Design the door of an injector tower. The operator watches a needle through it and opens it to change the syringe. Datum: the tower's axis at bench height, x right, y rearward, z up.

- Hinge line at x = 10.2, y = -28. A steel floor at z = 162.7 has a 2.8 mm hole; a cap at z = 499.8 has one of 2.3 mm, 6.8 deep. Ahead of y = 51 the cap ends at x = 32.
- A 4.2 mm stop post at (23.3, -12.9) rises to z = 168. The door must open at least 95 degrees.
- The fixed cover's nose has a 32 mm radius about the axis and ends at x = 7.5.
- The rear cover begins at y = 51, x = 67.8.
- Moving parts reach forward to y = -2.5 at x = 16 to 40, and right to x = 64.2 at y = 35 to 55. Bottles and fins on a wheel turn below z = 112.
- A steel catch plate lies at y = 9, x = 51, z = 491, and a magnetic switch's face at y = 5, z = 472. The plate hangs from a level sheet whose top is at z = 500.5.

A hand may push the open door with 30 N. We need 4,000 a year.

The door has to be seen through and take knocks, so it is polycarbonate, moulded with 2.5 mm walls. It continues the 32 mm nose, runs on as a nearly flat panel, and returns along the right side to y = 50.4. That return stiffens the panel and closes the bay. The lower edge, at z = 121 and 128, clears the bottles and fins by 8 mm or more.

Steel pins are bonded in drilled holes: 2.5 mm below, where the door's weight rests on a small foot, and 2 mm above. A 4 mm quadrant moulded at the foot swings past the post until its tooth meets it at 105 degrees, so the stop needs no extra piece.

Two bosses carry 6 x 3 mm magnets. One meets the catch plate; the other stops 1.5 mm from the switch.

The grip is a dished recess, 30 mm high and 17 wide at its floor and about 7 mm deep, near the free edge where the lever about the hinge is long.

The part in build123d (millimetres):

```python
"""Door."""

import math
from build123d import *

WALL = 2.5  # covers
DRAFT = 0.6  # mouldings, degrees
LEAN = math.tan(math.radians(DRAFT))
SEAM = 0.3  # between covers
EDGE_BEVEL = 25
ROOT_R = 1.2
RIB_ROOT_R = 0.8
BRACKET_T = 2.66  # the motor bracket, whose floor carries the door: 40 N on the hinge sink it 0.8, at 67 MPa across its root
HEIGHT = 510
NOSE_R = 32  # round front of the column, about the turret's axis
RIGHT_X = 67.5
NOSE_Z = 160
HOUSING_CORNER = (-59.5, -30)
REAR_SIDE_Y = 51  # how far the rear cover comes forward on the right
HINGE = (10.2, -28)
BEAD_R = 2.2
GLUE_GAP = 0.05
LOWER_PIN, UPPER_PIN = (2.5, 14, 10.5), (2, 14, 7)  # the hinge's pins: size, length, depth in the door; the upper one stands 6 in the top cap
SILL_Z = NOSE_Z + BRACKET_T
WRAP_Z0, WRAP_Z1 = SILL_Z + 0.5, 498.8  # the part that continues the nose
PANEL = [(17, -5), (64.5, -10)]
RIM_Y = -11.5
DOOR_Z0, DOOR_TAB_Z, DOOR_Z1, DOOR_NOTCH_Z = 128, 121, 503.5, NOSE_Z - 0.5
DOOR_TOP_X, DOOR_TAB_X, CREST_H = 33.4, 58, 2.5  # the right rim rises past the top one
GRIP_AT, GRIP_R, GRIP_Y, GRIP_SLOPE = (62, 150), 15, -2.5, 35  # finger recess, dished
CATCH_X, CATCH_Y, MAGNET_Z, DOOR_SWITCH_Z, DOOR_SWITCH_H = 51, 9, 491, 472, 4
MAGNET_D, MAGNET_T = 6, 3
MAGNETS = [(CATCH_Y - 0.05, MAGNET_Z), (CATCH_Y - DOOR_SWITCH_H - 1.5, DOOR_SWITCH_Z)]  # y, z of their faces: one is the catch, one works the door switch
DOOR_OPEN = 105
STOP_R = 20
STOP_TURN = 49
QUADRANT_T = 4
THIN = 2  # the back of the grip is this much wider than its floor
CLINCH_M3 = 4.2
UP = (0, 0, 1)
DOWN = (0, 0, -1)
LEFT = (-1, 0, 0)
RIGHT = (1, 0, 0)


def level(z):
    """Sketch in x, y; depth runs up."""
    return Plane.XY.offset(z)


def front(y):
    """Sketch in x, z; depth runs to the front."""
    return Plane.XZ.offset(-y)


def side(x):
    """Sketch in y, z; depth runs to the right."""
    return Plane.YZ.offset(x)


def polar(r, angle):
    return r * math.cos(math.radians(angle)), r * math.sin(math.radians(angle))


def facing(point, way):
    """A place whose z runs along way."""
    return Plane(point, z_dir=way).location


def outline(*points):
    """A face through points; (u, v, r) is reached by an arc, clockwise for a positive r."""
    with BuildSketch() as sketch:
        with BuildLine():
            for a, b in zip(points, points[1:] + points[:1]):
                if len(b) == 3:
                    RadiusArc(a[:2], b[:2], b[2])
                else:
                    Line(a[:2], b)
        make_face()
    return sketch.sketch


def oblong(u0, u1, v0, v1, r=0):
    with BuildSketch() as sketch:
        with Locations(((u0 + u1) / 2, (v0 + v1) / 2)):
            RectangleRounded(u1 - u0, v1 - v0, r) if r else Rectangle(u1 - u0, v1 - v0)
    return sketch.sketch


def discs(d, *centres):
    with BuildSketch() as sketch:
        with Locations(*centres or [(0, 0)]):
            Circle(d / 2)
    return sketch.sketch


def nearest(shapes, *points):
    return [shapes.sort_by_distance(point)[0] for point in points]


def rounded(shape, r, *corners):
    """With these corners rounded, or with all."""
    with BuildSketch() as sketch:
        add(shape)
        fillet(nearest(sketch.vertices(), *corners) or sketch.vertices(), r)
    return sketch.sketch


def prism(plane, shape, depth, taper=0):
    """A sketch extruded from its plane; with a taper it narrows on its way (widens, if negative)."""
    with BuildPart() as solid:
        with BuildSketch(plane):
            add(shape)
        extrude(amount=depth)
    if not taper:
        return solid.part
    neutral = plane if depth > 0 else plane.reverse()
    return Part([each.draft(each.faces() - each.faces().filter_by(plane), neutral, taper) for each in solid.solids()])


def revolved(profile, arc=360, start=0):
    """A sketch in r, z revolved about z."""
    with BuildPart() as solid:
        with BuildSketch(Plane.XZ.rotated((0, 0, start))):
            add(profile)
        revolve(axis=Axis.Z, revolution_arc=arc)
    return solid.part


def turned(*points, arc=360, start=0):
    return revolved(outline(*points), arc, start)


def pad(plane, shape, depth, taper=0):
    add(prism(plane, shape, depth, taper))


def pocket(plane, shape, depth, taper=0):
    add(prism(plane, shape, depth, taper), mode=Mode.SUBTRACT)


def trim(plane, shape, depth, taper=0):
    add(prism(plane, shape, depth, taper), mode=Mode.INTERSECT)


def bore(point, way, d, depth, lead=0):
    """A hole from point along way, with a lead-in chamfer."""
    mouth = [(d / 2 + lead, 0), (d / 2, lead)] if lead else [(d / 2, 0)]
    add(facing(point, way) * turned((0, 0), *mouth, (d / 2, depth), (0, depth)), mode=Mode.SUBTRACT)


def edge_bevel(start, end, inward, into):
    """Taken off a free edge that runs along the mould's pull, inward of the slanted line on which the halves cross it."""
    along = Vector(end) - Vector(start)
    plane = Plane(start, x_dir=Vector(inward) - Vector(inward).project_to_line(along), z_dir=along)
    way, slope = math.copysign(1, plane.y_dir.dot(Vector(into))), math.tan(math.radians(EDGE_BEVEL))
    return prism(plane.offset(-1), outline((-1, -way * slope), (2 * WALL, way * 2 * WALL * slope), (2 * WALL, -way), (-1, -way)), along.length + 2)


def falling(z, y):
    """The height at y of a face that leans down toward the rear from z at the front corner."""
    return z - (y - HOUSING_CORNER[1]) * LEAN


def rising(z, y):
    return z + (y - HOUSING_CORNER[1]) * LEAN


def panel_y(x):
    (x0, y0), (x1, y1) = PANEL
    return y0 + (x - x0) * (y1 - y0) / (x1 - x0)


def quadrant_front():
    """Follows the inside of the nose from the hinge to the quadrant's tooth."""
    r = NOSE_R - WALL - 0.6
    return [HINGE, polar(r, -76), (*polar(r, -113), r)]


def quadrant_plan():
    """Its rim passes the stop post until its tooth meets it."""
    post, swing = CLINCH_M3 / 2, Pos(*HINGE) * Rot(0, 0, STOP_TURN + DOOR_OPEN)
    rim, wall = STOP_R - post - 0.7, NOSE_R - WALL / 2
    tip, root = (tuple((swing * Pos(u, post)).position)[:2] for u in (STOP_R + 1.5, math.sqrt(rim**2 - post**2)))
    return outline(*quadrant_front(), tip, root, (*tuple(Vector(HINGE) + polar(rim, 33))[:2], rim), (*polar(wall, -68), wall))


def quadrant():
    """It thins toward the rear."""
    with BuildPart() as slab:
        pad(level(WRAP_Z0 - 5), quadrant_plan(), QUADRANT_T + 10)
        trim(side(-NOSE_R), outline(*[(y, rising(WRAP_Z0, y)) for y in (-40, 60)], *[(y, falling(WRAP_Z0 + QUADRANT_T, y)) for y in (60, -40)]), 2 * NOSE_R)
    return slab.part


def door_grip():
    with BuildPart() as dish:
        pad(front(GRIP_Y), discs(2 * GRIP_R, GRIP_AT), 12, -GRIP_SLOPE)
        trim(front(GRIP_Y), oblong(0, PANEL[1][0] - 0.5, 100, 200), 12, -3)
        fillet(dish.edges().group_by(Axis.Y)[-1], ROOT_R)
    return dish.part


def door_parting():
    """The halves cross the side wall's lower edge and the top wall's left edge from the inside of the door's front corner to the outside of its rear edge."""
    inner, back = RIGHT_X - SEAM - WALL, REAR_SIDE_Y - 2 * SEAM
    corner, lean = panel_y(inner) + WALL, (back - RIM_Y) * LEAN
    return (inner, corner, rising(DOOR_Z1 - WALL - 0.2, corner)), (RIGHT_X - SEAM + lean, back, DOOR_Z1 + lean)


def door_skin():
    back, right = REAR_SIDE_Y - 2 * SEAM, RIGHT_X - SEAM
    depth, bead = back - RIM_Y, tuple(Vector(HINGE).normalized() * NOSE_R)[:2]
    nose = outline((HINGE[0] - BEAD_R, HINGE[1]), (*bead, -BEAD_R), (*polar(NOSE_R, -8), -NOSE_R), (40, back), (HINGE[0] - BEAD_R - 1, back))
    with BuildPart() as wrap:
        pad(level(WRAP_Z0 - 5), rounded(nose + outline((25, panel_y(25)), (40, panel_y(40)), (40, back), (25, back)), ROOT_R, (NOSE_R, panel_y(NOSE_R))), HEIGHT)
        trim(side(0), outline((-40, falling(WRAP_Z0, -40)), (60, falling(WRAP_Z0, 60)), (60, rising(WRAP_Z1, 60)), (-40, rising(WRAP_Z1, -40))), 50)
    with BuildPart() as skin:
        pad(level(DOOR_TAB_Z - 5), rounded(outline((12, panel_y(12)), PANEL[1], (PANEL[1][0] + 0.2, RIM_Y), (right, RIM_Y), (right + depth * LEAN, back), (12, back)), ROOT_R, PANEL[1]), HEIGHT)
        pad(front(0), oblong(DOOR_TOP_X - 2, PANEL[1][0] + 1, DOOR_Z1 - WALL, DOOR_Z1 + 2 * CREST_H), -RIM_Y, DRAFT)  # rim along the top
        trim(front(RIM_Y), outline((PANEL[0][0], DOOR_Z0), (DOOR_TAB_X, DOOR_Z0), (DOOR_TAB_X, DOOR_TAB_Z), (80, DOOR_TAB_Z), (80, DOOR_Z1 + CREST_H), (right - 1, DOOR_Z1 + CREST_H),
                                   (right - 1 - CREST_H, DOOR_Z1), (DOOR_TOP_X, DOOR_Z1), (DOOR_TOP_X, WRAP_Z1 - 1), (PANEL[0][0], WRAP_Z1 - 1)), -depth, -DRAFT)
        add(door_grip(), mode=Mode.SUBTRACT)
        add(wrap.part)
    return skin.part


def door_moulding():
    back, ((inner, corner, ceiling), (outer, rear, top)) = REAR_SIDE_Y, door_parting()
    behind_panel = prism(level(0), outline((0, panel_y(0) + WALL), (80, panel_y(80) + WALL), (80, back), (0, back)), HEIGHT)
    with BuildPart() as room:
        pad(level(DOOR_TAB_Z - 5), outline((0, panel_y(0) + WALL), (inner, corner), (inner + (back - RIM_Y) * LEAN, back), (0, back)), HEIGHT)
        trim(side(-40), outline((-40, 100), (60, 100), (60, rising(DOOR_Z1 - WALL - 0.2, 60)), (-40, rising(DOOR_Z1 - WALL - 0.2, -40))), 120)
        fillet(room.edges().sort_by_distance((inner, corner, ceiling))[:3], ROOT_R)
        pocket(front(GRIP_Y + WALL), discs(2 * GRIP_R + THIN, GRIP_AT), 12, -GRIP_SLOPE)
        fillet(room.edges(Select.NEW), ROOT_R)
        for y, z in MAGNETS:  # their bosses
            pocket(front(y), discs(MAGNET_D + 3, (CATCH_X, z)), 20, -DRAFT)
            fillet(room.edges(Select.NEW), RIB_ROOT_R)
        nose = rounded(discs(2 * (NOSE_R - WALL)) - discs(2 * BEAD_R, HINGE), ROOT_R, (HINGE[0] + BEAD_R, HINGE[1]))
        pad(level(DOOR_NOTCH_Z), nose, WRAP_Z1 + 1 - DOOR_NOTCH_Z)
    with BuildPart() as door:
        add(door_skin())
        add(room.part, mode=Mode.SUBTRACT)
        drop = [(y - RIM_Y) * LEAN for y in (corner, rear)]
        add(edge_bevel((inner, corner, DOOR_TAB_Z - drop[0]), (outer, rear, DOOR_TAB_Z - drop[1]), LEFT, UP) & behind_panel, mode=Mode.SUBTRACT)
        add(edge_bevel((DOOR_TOP_X - drop[0], corner, ceiling), (DOOR_TOP_X - drop[1], rear, top), DOWN, RIGHT) & behind_panel, mode=Mode.SUBTRACT)
        add(quadrant())  # stops the open door
        pad(level(SILL_Z), discs(2 * BEAD_R - 0.2, HINGE), 1)  # it turns on this foot
        for y, z in MAGNETS:
            pocket(front(y), discs(MAGNET_D, (CATCH_X, z)), MAGNET_T)
            pocket(front(y), discs(MAGNET_D - 1.4, (CATCH_X, z)), y - panel_y(CATCH_X) - WALL - 0.5, DRAFT)
    return door.part


with BuildPart() as door:
    add(door_moulding())
    bore((*HINGE, SILL_Z), UP, LOWER_PIN[0] + GLUE_GAP, LOWER_PIN[2] + 1)
    bore((*HINGE, WRAP_Z1 + 1), DOWN, UPPER_PIN[0] + GLUE_GAP, UPPER_PIN[2] + 2)

result = door.part
```
